The forks of this pallet stacker are thin steel channels, open below, that drop over the truck's legs. They are too weak alone. Each gets two stiffeners that lead its load into the carriage; 400 a year.

Lengths run from the fork's load face, heights from the floor with forks lowered, widths from the centreline.

- Each fork carries 6.9 kN at 600 out. The channel's top has its underside at 84 and reaches 1,050 out.
- The heel plate lies from 0 to 25 behind the load face and reaches up to 265. It is open below 84 where the stiffeners pass.
- A carriage cheek stands behind it, from 178 to 198 wide. One stiffener goes on each of its faces.
- The leg starts at 223 and the channel's inner wall is at 146. Sensor cables need 15 mm beside that wall.
- A fixed crossbar starts 78 behind the load face.
- The inner mast's rail, along which the carriage slides, starts 68 behind the load face. It lies from 203 to 255 wide, and from 85 up when the mast is down.

The moment is greatest where the stiffener leaves the heel plate, 625 from the load. Each one takes half, 2.15 kN m. A plate 15 thick and 64 deep has 10,240 mm³ and bears 210 MPa without help from the channel, so it is S355.

The thickness follows from the leg: 15 on the cheek's outer face leaves 10 mm beside it. On the inner face 17 mm stay free for the cables.

The lower edge is at 20, level for the first 250 mm. It then rises, and the plate is 25 deep at its end, 920 out, as the moment falls toward the tip.

Behind the heel plate it turns up into a shank, 40 wide and up to 230 high, that lies on the cheek, so a long weld passes the moment on. The shank ends 13 short of the crossbar. The mast's rail is closer: the outer stiffener passes it with 3 mm to spare, so the shank can't be wider, and the weld along that edge must have legs of no more than 5 mm.

It is laser-cut in one outline. Two 6.6 mm holes hold it in the chamfering jig.

The part in FreeCAD (millimetres):

```python
"""Fork spine, drawn flat. The load face is at x = -550 and the fork points to -x; y is the height above the floor, z the thickness."""

import FreeCAD as App
import Part
from FreeCAD import Vector

FORK_FACE = -550
FORK_L = 1200
FORK_T = 6
FORK_TOP = 90
TIP_L = 150
FORK_END = FORK_FACE - FORK_L + TIP_L
HEEL_T = 25
HEEL_TOP = 265
HEEL_FRONT, HEEL_FOOT, SPINE_TOP = FORK_FACE + HEEL_T, 20, FORK_TOP - FORK_T
SPINE_T = 15
SHANK_W = 40
CLEAR = {3: 3.4, 4: 4.5, 5: 5.5, 6: 6.6, 8: 9, 10: 11, 12: 13.5, 16: 17.5}


def holes(d, points):
    return [Part.makeCylinder(d / 2, SPINE_T, Vector(x, y, 0)) for x, y in points]


SPINE_HOLES = [(FORK_FACE - 150, SPINE_TOP - 20), (FORK_FACE - 700, SPINE_TOP - 18)]  # jig holes, inside the fork and near its neutral axis

tip, front = FORK_END + 130, HEEL_FRONT + SHANK_W
points = [(tip, SPINE_TOP - 25), (FORK_FACE - 250, HEEL_FOOT), (front - 10, HEEL_FOOT), (front, HEEL_FOOT + 10), (front, 150), (HEEL_FRONT + 15, HEEL_TOP - 35), (HEEL_FRONT, HEEL_TOP - 35),
          (HEEL_FRONT, SPINE_TOP), (tip, SPINE_TOP)]
profile = Part.makePolygon([Vector(x, y, 0) for x, y in points + points[:1]])
spine = Part.Face(profile).extrude(Vector(0, 0, SPINE_T))
spine = spine.cut(holes(CLEAR[6], SPINE_HOLES))

result = spine
Part.show(result)
```
